Design the upright that carries one end of a light frame over a roller conveyor. Wide panels stick out past the conveyor's side, and the upright must let their edge run by.

Heights are from the underside of the conveyor's side beam, distances outward from its outer face.

- The beam is 250 mm high, with T-slots for M6 nuts at 25 and 205 mm.
- Panels slide at 350 mm, are up to 60 mm thick, and reach 22.5 mm outward. Keep at least 15 mm clear of them.
- The frame's arm is a 40 mm square steel tube from 445 to 485 mm high. It crosses the beam and ends 70 mm outward. The upright meets its side face.
- Moment from the frame: 70 N m, tipping towards the conveyor; a leaning person adds 160 N m.
- 120 a year.

The panel's edge has to pass between beam and arm, so the upright must step outward and back like a C. Bent tube or a welded knee would take several cuts; one laser-cut S235 plate, 20 mm thick, gives the shape at once.

The lower limb is 30 mm wide and lies with its edge on the beam. Two 6.6 mm holes are drilled through that width at 25 and 205 mm, for M6 screws into slot nuts. Above the beam the plate slants outward to a throat 40 mm deep. This leaves 17.5 mm beside the panel and 35 mm above the thickest one. The top limb is 40 mm high and 70 mm long, so it matches the arm's side and is welded flat to it.

The weakest section is beside a screw hole: (20 − 6.6) × 30² / 6 = 2,010 mm³. Even the full 230 N m there gives 114 MPa, about half the yield stress.

CAD program (CadQuery, mm):

```python
"""Frame post. Its edge x = 0 bears on the side beam, and y is up, with the beam's underside at y = 655; the panels' edge passes through its throat"""

import cadquery as cq

SIDE_BEAM = (60, 250, 2640)
SIDE_BEAM_BOTTOM = 655
SIDE_SLOT_ZS = (680, 860)
SIDE_BEAM_TOP = SIDE_BEAM_BOTTOM + SIDE_BEAM[1]
FRAME_TUBE = (40, 40, 2)
FRAME_BAR_Z = 1120
FRAME_POST, FRAME_THROAT, FRAME_KNEE = (30, 20), 40, (880, 60)  # wide, thick; the knee's start and rise
CLEAR = {4: 4.5, 5: 5.5, 6: 6.6, 8: 9, 10: 11, 12: 13.5, 16: 17.5, 20: 22}
SIDES = (-1, 1)


(wide, thick), (knee, rise), back = FRAME_POST, FRAME_KNEE, FRAME_THROAT + FRAME_POST[0]
lintel, top = (FRAME_BAR_Z + s * FRAME_TUBE[1] / 2 for s in SIDES)
outside = [(0, SIDE_BEAM_BOTTOM), (wide, SIDE_BEAM_BOTTOM, 6), (wide, knee, 10), (back, knee + rise, 10), (back, top, 3), (0, top, 3)]
inside = [(0, lintel, 3), (FRAME_THROAT, lintel, 10), (FRAME_THROAT, SIDE_BEAM_TOP + rise, 10), (0, SIDE_BEAM_TOP)]
corners = outside + inside  # (x, y) or (x, y, corner radius)

post = cq.Workplane("XY").polyline([corner[:2] for corner in corners]).close().extrude(thick)
for x, y, *radius in corners:
    if radius:
        post = post.edges(cq.selectors.NearestToPointSelector((x, y, thick / 2))).fillet(radius[0])

post = (
    post.copyWorkplane(cq.Workplane("YZ", origin=(wide, 0, 0)))
    .pushPoints([(z, thick / 2) for z in SIDE_SLOT_ZS])
    .hole(CLEAR[6])
)

result = post
```
